A 63 mm dial vacuum gauge stands on this stem, which also carries its works. Positions are from the pointer's axis, levels forward (+) from the stem's axis.

- Port: M12 x 1.5 gauge shank. It seals on a flat copper washer 53 mm below, centred by a 5 x 2 mm spigot.
- 14 mm spanner, 15 N m, gripping below the case wall at 31 mm.
- Sensing tube: 11.5 x 1.8 mm oval, long side fore and aft. It enters from the left, sloping 18° down, and ends 3.9 mm left, 25.0 below. Vacuum-tight.
- Dial at +7 (two M2 screws) and case at -7 (two M3): 4.7 mm either side, 15.4 below.
- Movement plate: back at +4, lower edge 12.8 below, two M2 screws 4 mm either side, 10.2 below. Behind it a sector swings to 10 mm below, its front at -0.8.
- Restrictor plug: knurled, 3.1 mm over the knurl x 3 mm, inward from the sealing face.
- Air with oil mist; 50,000 a year.

Spanner torque must go from the flats to the thread without passing through case or movement, so one piece carries everything. I start from 14 mm square bar, which brings the spanner flats with it. Free-cutting brass C360 suits the turning, drilling and tapping, and takes solder.

The weakest section in torsion is the 9.6 mm neck between square and thread: 16 x 15,000 / (π x 9.6³) = 86 MPa, about half the shear yield of drawn brass.

A 2.5 mm bore runs 29 mm up from the spigot's end and meets a 1.5 mm cross hole from the tube's pocket. The pocket is 11.7 x 2.0 mm, which leaves 0.1 mm all round for solder, and about 3.2 mm deep. Front and back walls of 1.15 mm remain beside it.

At the top the bar is milled to a tongue from level 0 to +4. Its front seats the movement plate, the step below squares it, and the sector passes 0.8 mm behind. The restrictor's seat is 3.0 mm, for a press fit.

The part in build123d (millimetres):

```python
"""Socket."""

from math import cos, radians, sin, tan
from build123d import *

SQUARE, SQUARE_CORNER, SQUARE_CHAMFER = 14, 0.5, 15
THREAD_D = 12
NECK_D = 9.6
SPIGOT_D = 5
SOCKET_TOP, STEP_Y, SQUARE_END, NECK_END = -8, -12.8, -39, -41.3
THREAD_END, SEAL_FACE, SPIGOT_END = -51.8, -53, -55
THREAD_CHAMFER = (THREAD_D - NECK_D) / 2
STEP_LEVEL, TONGUE_T = 4, 4  # the tongue carries the movement, and the sector swings behind it
BORE_D, BORE_DEPTH, CROSS_D, CROSS_DEPTH = 2.5, 29, 1.5, 4.5
PLUG_L = 3
PLUG_SEAT_D, PLUG_SEAT_DEPTH, MOUTH_D = 3, SEAL_FACE - SPIGOT_END + PLUG_L, 3.4
SCREW_HOLES = [(-4.7, -15.4), (4.7, -15.4)]  # dial in front, case behind
MOVEMENT_HOLES = [(-4, -10.2), (4, -10.2)]
M2, M3 = (2, 0.4, 4.2, 5), (3, 0.5, 5.2, 6.2)  # diameter, pitch, tapped and drilled depth
DRILL_POINT = 118
TUBE_R = 25
TUBE_START = 252
TUBE_ROOT = 4
TUBE_W = 11.5
TUBE_H = 1.8
SOLDER_GAP = 0.1


def radial(r, angle):
    return Vector(r * cos(radians(angle)), r * sin(radians(angle)))


ROOT_END = radial(TUBE_R, TUBE_START) + radial(TUBE_ROOT, TUBE_START + 90)


def stepped(start, *steps):
    """A round piece along z from start; each step is (diameter, length)."""
    with BuildPart() as piece:
        for d, length in steps:
            with BuildSketch(Plane.XY.offset(start)):
                Circle(d / 2)
            extrude(amount=length)
            start += length
    return piece.part


def drilled(d, depth):
    """A blind hole down from z = 0, with the drill's point."""
    with BuildPart() as hole:
        with BuildSketch(Plane.XZ):
            Polygon((0, 0), (0, -depth - d / 2 / tan(radians(DRILL_POINT / 2))), (d / 2, -depth), (d / 2, 0), align=None)
        revolve()
    return hole.part


def tapped(d, pitch, tap_depth, drill_depth):
    return drilled(d - pitch, drill_depth) + stepped(-tap_depth, (d, tap_depth))


half = SQUARE / 2
pocket_floor = Plane(ROOT_END, x_dir=(0, 0, 1), z_dir=radial(1, TUBE_START - 90))
with BuildPart() as socket:
    with BuildSketch():
        Polygon((0, SPIGOT_END), (SPIGOT_D / 2 - 0.2, SPIGOT_END), (SPIGOT_D / 2, SPIGOT_END + 0.2), (SPIGOT_D / 2, SEAL_FACE),
                (NECK_D / 2, SEAL_FACE), (NECK_D / 2, THREAD_END), (THREAD_D / 2, THREAD_END + THREAD_CHAMFER),
                (THREAD_D / 2, NECK_END - THREAD_CHAMFER), (NECK_D / 2, NECK_END), (NECK_D / 2, SQUARE_END), (half, SQUARE_END),
                (SQUARE, SQUARE_END + half * tan(radians(SQUARE_CHAMFER))), (SQUARE, SOCKET_TOP), (0, SOCKET_TOP), align=None)
    revolve(axis=Axis.Y)
    with BuildSketch(Plane.XZ):
        RectangleRounded(SQUARE, SQUARE, SQUARE_CORNER)
    extrude(amount=-SPIGOT_END, mode=Mode.INTERSECT)
    with Locations((0, STEP_Y, STEP_LEVEL), (0, STEP_Y, STEP_LEVEL - TONGUE_T - SQUARE)):
        Box(SQUARE, SQUARE, SQUARE, align=(Align.CENTER, Align.MIN, Align.MIN), mode=Mode.SUBTRACT)
    # Passage from the port, by the restrictor's seat, to the tube's pocket
    with Locations(Plane.XZ.offset(-SPIGOT_END)):
        CounterSinkHole(PLUG_SEAT_D / 2, MOUTH_D / 2, PLUG_SEAT_DEPTH, 90)
        add(drilled(BORE_D, BORE_DEPTH), mode=Mode.SUBTRACT)
    with Locations(pocket_floor):
        add(drilled(CROSS_D, CROSS_DEPTH), mode=Mode.SUBTRACT)
    with BuildSketch(pocket_floor):
        SlotOverall(TUBE_W + 2 * SOLDER_GAP, TUBE_H + 2 * SOLDER_GAP)
    extrude(amount=TUBE_ROOT, mode=Mode.SUBTRACT)
    # Tapped holes for movement, dial and case
    with Locations(*MOVEMENT_HOLES):
        Hole(M2[0] / 2)
    with Locations(*[(x, y, half) for x, y in SCREW_HOLES]):
        add(tapped(*M2), mode=Mode.SUBTRACT)
    with Locations(*[(x, y, -half) for x, y in SCREW_HOLES]):
        add(tapped(*M3), rotation=(180, 0, 0), mode=Mode.SUBTRACT)

result = socket.part
```
